A toy quadcopter holds its height by an air-pressure sensor on its circuit board. Air from the propellers blows through the body and upsets the reading. We want a wall round the sensor that stops draughts from the side.

The sensor with its solder needs a clear opening of 3.4 by 2.8 mm, with corners of 1 mm radius at most, on the flat top of the board. A porous lid will be stuck on your part afterwards. It is cut from 1.5 mm foam sheet to whatever outline you choose. Other components stand close by, so stay within 7 by 6.5 mm.

The part must not press on the sensor or weigh anything worth counting. It is placed by hand, on 200,000 boards a year.

Soft foam seals against an uneven board and puts no load on the sensor. I use polyurethane foam with adhesive on it, so that it is stuck down in one move.

The window is the 3.4 by 2.8 mm that the sensor needs. Round it runs a wall 1.5 mm wide, which gives an outline of 6.4 by 5.8 mm. That is enough width to stick to the board below and the lid above, and it stays within the room allowed. The thickness is 1.5 mm, the same as the lid's sheet.

Outline and window are cut in one stroke on a steel-rule die. All corners are rounded to 0.8 mm.

CAD program (build123d, mm):

```python
"""Barometer collar."""

from build123d import *

FOAM_SIZE = (6.4, 5.8, 1.5)
FOAM_WINDOW = (3.4, 2.8, 1.5)
SHEET_CORNER = 0.8


def cut_sheet(size):
    """A die-cut rectangle with round corners."""
    with BuildPart() as part:
        with BuildSketch():
            RectangleRounded(*size[:2], SHEET_CORNER)
        extrude(amount=size[2])
    return part.part


with BuildPart() as part:
    add(cut_sheet(FOAM_SIZE))
    add(cut_sheet(FOAM_WINDOW), mode=Mode.SUBTRACT)

result = part.part
```
